Between each wheel of a pool cleaner and the clip inboard of it there is a gap of 11.9 mm on an 8 mm steel axle. Fill it, so that the wheel can't wander inward but still turns freely.

Measure from the clip's side. The clip is 12 mm across. At 11.9 the wheel presents the flange of its plastic bush, 15 mm across. The gap is in plain view, so the customer should see a collar of at least 20 mm, not a bare axle.

If someone stands the full cleaner on its side, two wheels share 200 N, so each spacer takes 100 N endwise. Sand and chlorinated water get in. Four per cleaner, 80,000 a year.

The spacer rubs on a plastic flange and a steel clip without grease, so acetal suits it, and 80,000 a year pay for a mould.

It is 11.7 mm long, which leaves 0.2 mm of play. The 8.3 mm bore is loose on the axle. The hub's end toward the wheel is 13.2 mm across and stays within the bush's flange. At the other end the clip offers only about 50 mm² to bear on, so 100 N is 2 MPa there.

For the look, a collar of 22 mm starts 4.5 mm from the clip's end. A solid ring that thick would sink as it cools. So the collar is a plate 2.5 mm thick with a 2 mm skirt, and an open groove separates the skirt from the hub. All walls then lie between 2 and 3 mm. The skirt ends 0.3 mm short of the hub's face. The mould parts at the skirt's edge, so the piece needs no slides.

CAD program (CadQuery, mm):

```python
"""Wheel spacer."""

import cadquery as cq

AXLE_D = 8
SPACER_L = 11.7
SPACER_D = 22

bore = AXLE_D / 2 + 0.15
spacer = (
    cq.Workplane("XZ")
    .polyline([
        (bore, 0), (7, 0), (7.1, 4.5), (SPACER_D / 2, 4.5),
        (SPACER_D / 2 + 0.1, SPACER_L - 0.3), (SPACER_D / 2 - 1.9, SPACER_L - 0.3),
        (SPACER_D / 2 - 2, 7), (6.7, 7), (6.6, SPACER_L), (bore, SPACER_L),
    ])
    .close()
    .revolve(360, (0, 0, 0), (0, 1, 0))
    .edges("%CIRCLE")
    .filter(lambda e: abs(e.radius() - SPACER_D / 2) < 0.01)
    .fillet(0.6)
)

result = spacer
```
